This plate lies over the front of a small drone's battery bay and carries its two front folding arms. 100,000 a year, dry use. Datum in mm: x from the mid-plane, y from midway between the rotors (nose negative), z from the ground.
- Hull supports at z 26.2: tubes 5.7 diameter at (±17.3, −22), screws at (±19, 42). Front screws at (±13.6, −59.2), on bosses at z 24.6.
- Arms swing 92° about (±27.2, −60.8). Ring z 31 to 39, bore 7.0, relieved over 132° to radius 4.8 for a stop.
- Bridge above at z 39.2: pegs 3.9 × 1.2 on the hinge axes, screws there and at (±9.3, −60.8).
- Detent springs 17.8 × 7.4, backs 8.9 from the hinges.
- Flight board underside z 36, holes (±11.5, −11.5) and (±11.5, 43.5); a finger presses its switch at y 19.
- Nose lugs z 31.8, screws (±13, −76). Lamps 3 diameter at x ±22.3, z 37.3.
- Battery plug 10.2 × 5.2, z 22.2, side recesses at y −10.
- Camera below: trunnions 4 diameter at y −74, z 19.8, in hull slots from x ±19.8 to ±21.1 that are open at the top, so this plate keeps them down. At 45° of tilt its lugs, x ±7 to ±10.6, stop against this plate at z 24.6, y −59.6.
- Canopy bosses 3.6 diameter stand on the plate at z 27.2, above the hull tubes; their 1.7 screws come up through tubes and plate.
- Landing: 15 N upward, 61.9 from a front hinge.

The landing load decides this piece: 15 N × 61.9 mm = 0.93 N m at each front hinge. I mould the 6.8 mm hinge posts in one with the plate, in ABS. The plate is 1 mm thick, with a pad 1.6 mm deep under each post. The posts end in sockets for the bridge's pegs, so both ends are held.

A key 40° wide on each post works in the arm's 132° relief, which leaves 92° of swing with no extra stop.

Walls beside the hinges form the spring seats, with a window for each spring's nose. Two collars under the plate slip over the 5.7 mm hull tubes and locate it before any screw goes in. A cross rib ends 0.03 mm under the flight board at y 19, so a finger on the switch doesn't bend the board. A saddle grips the battery plug by its side recesses, without glue. Windows in the plate pass the leads. Bosses taper along the draw and take 1.7 mm thread-forming screws.

The model, in build123d:

```python
"""Deck."""

import functools
import math
from build123d import *

WALL = 1.0
DRAFT = 1.0  # walls
BOSS_DRAFT = 0.6  # bosses, ribs and cores
BODY_PILOT = 1.3
BODY_CLEAR = 1.9
BOSS_D = 3.6
PILOT_GRIP = 3
ROTOR_X, ROTOR_Y = 80, 72
SWEEP = 12  # the open arms lean this far fore and aft
FRONT_ARM = 54
FRONT_FOLD = 92
FRONT_HINGE = (ROTOR_X - FRONT_ARM * math.cos(math.radians(SWEEP)), -ROTOR_Y + FRONT_ARM * math.sin(math.radians(SWEEP)))
FRONT_SEAT = FRONT_FOLD - SWEEP - 90  # the front spring lies along the folded arm
CAMERA_Y = -71.5
CAMERA_Z = 17
TRUNNION = (-2.5, 2.8)  # y and z of the camera's pivot, from the camera's middle
TILT_Y, TILT_Z = CAMERA_Y + TRUNNION[0], CAMERA_Z + TRUNNION[1]
RIM_Z = 43.1
BUTTON_Y = 19
HULL_Y = (-85, -80, -77, -73, -67, -60, -50, -30, -6)
HULL = [(10, (14, 16.5, 17.8, 19, 20, 20.4, 20.6, 20.8, 21), -4.5, 0.6),  # height, half widths, shift of the tail, wall factor
        (17, (16, 20.6, 22.6, 24.2, 25.3, 25.3, 24.9, 24.2, 24), -0.5, 1.1),
        (27, (17.8, 24.3, 27.1, 29.6, 31.4, 31.3, 29.3, 25.5, 24.3), 0, 1.06),
        (36, (18.8, 26, 29.1, 31.9, 33.6, 33.6, 31.2, 26.1, 24.5), 0.2, 1),
        (46, (19.1, 26.5, 29.7, 32.5, 34.2, 34.2, 31.8, 26.4, 24.7), 0.4, 1)]
HULL_FACETS = [(0, 9), (-0.7, 11.5), (-0.7, 23.9), (0, 24.6), (0.3, 41), (4.4, 52)]  # creases of the side: step, y
HULL_TAIL, HULL_CORNER = 77.5, (9, 4)
BELLY_Z = HULL[0][0]
DECK_Z = 26.2  # underside
LEDGE_Z = DECK_Z + WALL
YOKE_Z = 39.2
FRONT_TUBE, TUBE_BORE = (17.3, -22), 3.7  # screw wells in the belly
POST_PAD, PAD_T = [(7, -63), (19, -63), (20.4, -66.5), (28, -66.5), (28, -58), (26.2, -52), (15.4, -52), (7, -55.5)], 1.6  # under the deck
DECK_COLLAR = 1.2  # two collars under the deck slip over the front tubes and locate it
DECK_SCREWS = [((13.6, -59.2), DECK_Z - PAD_T), ((19, 42), DECK_Z)]  # place and height of the boss
BRIDGE_SCREW = (9.3, FRONT_HINGE[1])
BAY_X = 19.8
CHEEK_T = 1.3
LAMP_X = 22.3
LAMP_Z = 37.3
NOSE_SCREW = (13, -76)
NOSE_LUG_Z = 31.8
LED_Y = -73.4  # flange
ARM_W = 13
POST_D = 6.8
RING_Z = 31
COLLAR_D, COLLAR_Z, SPIGOT = 8.6, RING_Z - 0.05, (3.9, 1.2)  # under the ring; spigot in the post's free end
KEY_R, KEY_ANGLE = 4.7, 40  # the post's key stops the arm, open and folded
SPRING_L = 17.8
SPRING_BACK, SPRING_Z, SPRING_REST, SPRING_WINDOW = 8.9, 31.4, 7.6, 9.2
SPRING_END_PLAY = 0.4
TRUNNION_D = 4
PACK_Y = (-2, 78.4)
PLUG = (10.2, 5.2)
PLUG_Z = 22.2
PLUG_GRIP, PLUG_GRIP_Y = 0.35, PACK_Y[0] - 8  # the recess in each side of the XT30 plug
FLIGHT_AT = (0, 16, 36)
FLIGHT_HOLES = (11.5, 27.5)
SIDES = (1, -1)


def polar(r, angle):
    return r * math.cos(math.radians(angle)), r * math.sin(math.radians(angle))


def both(points):
    """Each (x, y) on the left and on the right."""
    return [(s * x, y) for x, y in points for s in SIDES]


def whole(half):
    """A symmetric outline from its +x half; points on the middle line stand once."""
    return [*half, *((-p[0], *p[1:]) for p in half[::-1] if p[0])]


def rect(x0, x1, y0, y1, r=0):
    return [(x0, y0, r), (x1, y0, r), (x1, y1, r), (x0, y1, r)]


def shifted(points, inset):
    """The corners of a polygon whose sides are moved inward."""
    corners = [Vector(*p[:2]) for p in points]
    way = math.copysign(1, sum(a.cross(b).Z for a, b in zip(corners, corners[1:] + corners[:1])))
    out = []
    for k, p in enumerate(points):
        a, b = (corners[k] - corners[k - 1]).normalized(), (corners[(k + 1) % len(points)] - corners[k]).normalized()
        at = corners[k] + Vector(0, 0, way).cross(a + b) * (inset / (1 + a.dot(b)))
        radius = max(p[2] - inset * math.copysign(1, way * a.cross(b).Z), 0.1) if len(p) > 2 and p[2] else 0
        out.append((at.X, at.Y, radius))
    return out


def outline(points, z=0, inset=0):
    """A closed wire through corners (x, y) or (x, y, radius)."""
    points = shifted(points, inset)
    corners, runs = [Vector(x, y, z) for x, y, _ in points], []
    for k, c in enumerate(corners):
        a, b, r = (corners[k - 1] - c).normalized(), (corners[(k + 1) % len(corners)] - c).normalized(), points[k][2]
        half = math.radians(a.get_angle(b)) / 2
        runs.append((c + a * (r / math.tan(half)), c + (a + b).normalized() * (r / math.sin(half) - r), c + b * (r / math.tan(half))) if r else (c,))
    edges = []
    for run, following in zip(runs, runs[1:] + runs[:1]):
        if len(run) > 1:
            edges.append(Edge.make_three_point_arc(*run))
        edges.append(Edge.make_line(run[-1], following[0]))
    return Wire(edges)


def prism(points, z0, z1, draft=DRAFT, inset=0):
    """The outline at z0, drawn to z1 and leaning in by the draft."""
    if not draft:
        return Solid.extrude(Face(outline(points, z0, inset)), (0, 0, z1 - z0))
    return Solid.make_loft([outline(points, z0, inset), outline(points, z1, inset + abs(z1 - z0) * math.tan(math.radians(draft)))], True)


def block(x0, x1, y0, y1, z0, z1):
    return Solid.make_box(abs(x1 - x0), abs(y1 - y0), abs(z1 - z0), Plane((min(x0, x1), min(y0, y1), min(z0, z1))))


def post(at, root, tip, d, draft=BOSS_DRAFT):
    """A boss or a core pin along z, d across at its tip."""
    plane, high = Plane((*at, root), x_dir=(1, 0, 0), z_dir=(0, 0, tip - root)), abs(tip - root)
    return Solid.make_cone(d / 2 + high * math.tan(math.radians(draft)), d / 2, high, plane) if draft else Solid.make_cylinder(d / 2, high, plane)


def pin(at, z0, z1, d):
    return post(at, z0, z1, d, 0)


def pilot(at, mouth, end, d):
    """A hole along z with a lead-in at its mouth; it is straight where it grips, and drafted beyond."""
    way = math.copysign(1, end - mouth)
    straight = mouth + way * min(abs(end - mouth), PILOT_GRIP)
    beyond = [post(at, end, straight, d, -BOSS_DRAFT)] if abs(end - straight) > 0.01 else []
    return pin(at, mouth, straight, d) + [post(at, mouth, mouth + 0.3 * way, d, 35), *beyond]


def rod(start, way, length, d):
    return Solid.make_cylinder(d / 2, length, Plane(start, z_dir=way))


def hinge_frame(hinge, angle):
    return Pos(*hinge) * Rot(0, 0, angle)


def sector(start, end):
    return [(0, 0), *(polar(9, start + (end - start) * k / 3) for k in range(4))]


def keyed(root, tip, span, play=0.0):
    """A hinge post whose key points to +x; with the fold added to its span, and play, it is the arm's bore."""
    flanks = prism(sector(-span / 2, span / 2), tip, root, -BOSS_DRAFT, -0.02 * bool(play))
    return post((0, 0), root, tip, POST_D + play) + (post((0, 0), root, tip, 2 * KEY_R + play) & flanks)


def hinge_post(root, tip):
    """The post with a lead-in, and a socket for the spigot that holds its free end."""
    body, way = keyed(root, tip, KEY_ANGLE).solid(), math.copysign(1, root - tip)
    body = body.chamfer(0.4, None, min(body.faces(), key=lambda face: abs(face.center().Z - tip)).edges())
    return body - post((0, 0), tip, tip + way * (SPIGOT[1] + 0.15), SPIGOT[0] + 0.07, DRAFT)


def paired(shape):
    """A feature of the left side, and its mirror image."""
    return [shape, shape.mirror(Plane.YZ)]


def hull_level(level, inset):
    z, widths, tail, factor = level
    side, rear, end = widths[-1], widths[-1] + HULL_FACETS[-1][0], HULL_TAIL + tail
    half = [(0, HULL_Y[0]), *zip(widths, HULL_Y), *((side + step, y) for step, y in HULL_FACETS), (rear, end - HULL_CORNER[1]), (rear - HULL_CORNER[0], end), (0, end)]
    points = [Vector(x, y, z + inset * (z == BELLY_Z)) for x, y, _ in shifted(whole(half), inset * factor)[1:len(half) - 1]]
    edges, bow = [], len(HULL_Y)
    for s in SIDES:
        run = [Vector(s * p.X, p.Y, p.Z) for p in points]
        edges += [Edge.make_spline(run[:bow], parameters=[y - HULL_Y[0] for y in HULL_Y]), *(Edge.make_line(a, b) for a, b in zip(run[bow - 1:], run[bow:]))]
    return Wire(edges + [Edge.make_line(p, (-p.X, p.Y, p.Z)) for p in (points[0], points[-1])])


def front_view(wire, y0=-90, y1=-65):
    """An outline (x, z) that is drawn along y."""
    return Solid.extrude(Face(Plane.XZ.offset(-y0) * wire), (0, y1 - y0, 0))


def flight_screws():
    return both([(FLIGHT_HOLES[0], FLIGHT_AT[1] + s * FLIGHT_HOLES[1]) for s in SIDES])


def deck_windows():
    return [rect(-18, 18, -50, -28, 2), rect(-13, 13, -25, -14.5, 2), rect(-18.5, 18.5, -7, BUTTON_Y - 2, 2), rect(-18.5, 18.5, BUTTON_Y + 2, 38.5, 2), rect(-8, 8, 35, 43, 2), rect(-5, 5, -56, -46, 2),
            rect(-8.5, 8.5, -76, -65, 2)]


@functools.cache
def make_deck():
    """Roof of the battery tunnel and floor of the front arms' pockets."""
    seat = hinge_frame(FRONT_HINGE, FRONT_SEAT)
    face, end = -ARM_W / 2 - 0.3, SPRING_L / 2 + SPRING_END_PLAY
    (ax, ay, _), (bx, by, _) = [tuple((seat * Pos(face, y)).position) for y in (-end - WALL, end + WALL)]
    with BuildPart() as deck:
        add(Solid.extrude(Face(hull_level((DECK_Z, *HULL[2][1:]), 1.75)), (0, 0, WALL)) & prism(whole([(0, -80.4), (13, -80), (25.5, -77), (35, -77), (35, 46.5), (0, 46.5)]), DECK_Z - 1, DECK_Z + 2, 0))
        # Pocket walls, with a window and a seat for each detent spring
        add(paired(prism([(ax, ay), (bx, by), (22.4, -3), (22.4 - 1.35, -3), (bx - 1.35, by + 0.1), (ax - 1.33, ay + 0.25)], LEDGE_Z, RIM_Z, BOSS_DRAFT)))
        add(paired(block(10, 30, -75, by + 1.5, YOKE_Z, 50)), mode=Mode.SUBTRACT)
        add(paired(seat * prism(rect(-10, -5, -SPRING_WINDOW / 2, SPRING_WINDOW / 2), LEDGE_Z, YOKE_Z + 1, -DRAFT)), mode=Mode.SUBTRACT)
        for s in SIDES:
            corner = [(face - 0.5, s * (end + 1.1)), (-SPRING_BACK - 1.6, s * (end + 1.1)), (-SPRING_BACK - 1.6, s * (SPRING_REST - 0.9)), (-SPRING_BACK - 0.35, s * (SPRING_REST - 0.9)),
                      (-SPRING_BACK + 0.07, s * SPRING_REST), (-SPRING_BACK - 0.35, s * (SPRING_REST + 0.9)), (-SPRING_BACK - 0.35, s * (end - 0.06)), (face - 0.5, s * (end - 0.06))]
            add(paired(seat * prism(corner, LEDGE_Z, YOKE_Z, BOSS_DRAFT)))
            add(paired(seat * prism(rect(-SPRING_BACK - 0.5, face - 0.5, s * (SPRING_REST - 0.3), s * (end + 0.5)), LEDGE_Z, SPRING_Z - 0.1, BOSS_DRAFT)))
        # Hinge posts, each on a thicker pad, and a wall between them that holds the bridge sideways
        add(paired(prism(POST_PAD, DECK_Z, DECK_Z - PAD_T)))
        add(paired(hinge_frame(FRONT_HINGE, FRONT_FOLD / 2 - SWEEP) * hinge_post(LEDGE_Z, YOKE_Z)))
        for at in both([FRONT_HINGE]):
            add(post(at, LEDGE_Z, COLLAR_Z, COLLAR_D - 0.05))
            add([pilot(at, YOKE_Z - SPIGOT[1] - 0.15, RING_Z + 2.3, BODY_PILOT), post(at, DECK_Z - PAD_T, RING_Z + 1.3, 2.6)], mode=Mode.SUBTRACT)
        add(prism(rect(-BRIDGE_SCREW[0], BRIDGE_SCREW[0], BRIDGE_SCREW[1] - 0.62, BRIDGE_SCREW[1] + 0.62), LEDGE_Z, YOKE_Z, BOSS_DRAFT))
        # A rib that backs the flight board under its switch, and a saddle that carries the battery plug by its recesses and keeps it in the hull's cradle
        rib = [(-21, LEDGE_Z), (21, LEDGE_Z), (21, LEDGE_Z + 1.2), (2.5, FLIGHT_AT[2] - 0.03), (-2.5, FLIGHT_AT[2] - 0.03), (-21, LEDGE_Z + 1.2)]
        add(prism(rect(-22, 22, BUTTON_Y - 0.58, BUTTON_Y + 0.58), LEDGE_Z, FLIGHT_AT[2], BOSS_DRAFT) & front_view(outline(rib), BUTTON_Y - 2, BUTTON_Y + 2))
        waist = PLUG[0] / 2 - PLUG_GRIP - 0.02
        add(prism(rect(-waist - 1.3, waist + 1.3, PLUG_GRIP_Y - 0.8, PLUG_GRIP_Y + 0.8), DECK_Z, PLUG_Z + 0.2, BOSS_DRAFT))
        add(prism(rect(-waist, waist, PLUG_GRIP_Y - 2, PLUG_GRIP_Y + 2), PLUG_Z + PLUG[1] / 2 + 0.05, PLUG_Z, -BOSS_DRAFT), mode=Mode.SUBTRACT)
        # Tabs that keep the camera's trunnions, cradles for the lamps, and bosses for flight board, bridge and nose
        add(paired(prism(rect(BAY_X - 0.03, BAY_X + CHEEK_T + 0.05, TILT_Y - TRUNNION_D / 2, TILT_Y + TRUNNION_D / 2), DECK_Z, TILT_Z + TRUNNION_D / 2 + 0.1, BOSS_DRAFT)))
        y, gap = LED_Y - 1.3, 3.04
        add(paired(prism(rect(LAMP_X - 2.7, LAMP_X + 2.7, y, y + 1.2), LEDGE_Z, LAMP_Z + 1.8, BOSS_DRAFT)))
        add(paired(rod((LAMP_X, y - 1, LAMP_Z), (0, 1, 0), 3, gap) + block(LAMP_X - gap / 2, LAMP_X + gap / 2, y - 1, y + 2, LAMP_Z, LAMP_Z + 3)), mode=Mode.SUBTRACT)
        for spots, top in ((flight_screws(), FLIGHT_AT[2]), (both([BRIDGE_SCREW]), YOKE_Z), (both([NOSE_SCREW]), NOSE_LUG_Z)):
            add([post(at, LEDGE_Z, top, BOSS_D, DRAFT) for at in spots])
            add([pilot(at, top, LEDGE_Z + 0.3, BODY_PILOT) for at in spots], mode=Mode.SUBTRACT)
        add([pin(at, DECK_Z - PAD_T, LEDGE_Z, BODY_CLEAR) for at in both([FRONT_TUBE, *(at for at, _ in DECK_SCREWS)])], mode=Mode.SUBTRACT)
        for at in both([FRONT_TUBE]):
            add(post(at, DECK_Z, DECK_Z - DECK_COLLAR, TUBE_BORE + 4 * WALL + 0.2) - post(at, DECK_Z - DECK_COLLAR, DECK_Z, TUBE_BORE + 2 * WALL + 0.1, 3))
        add([prism(window, DECK_Z, LEDGE_Z, 0) for window in deck_windows()], mode=Mode.SUBTRACT)
    return deck.part


result = make_deck()
```
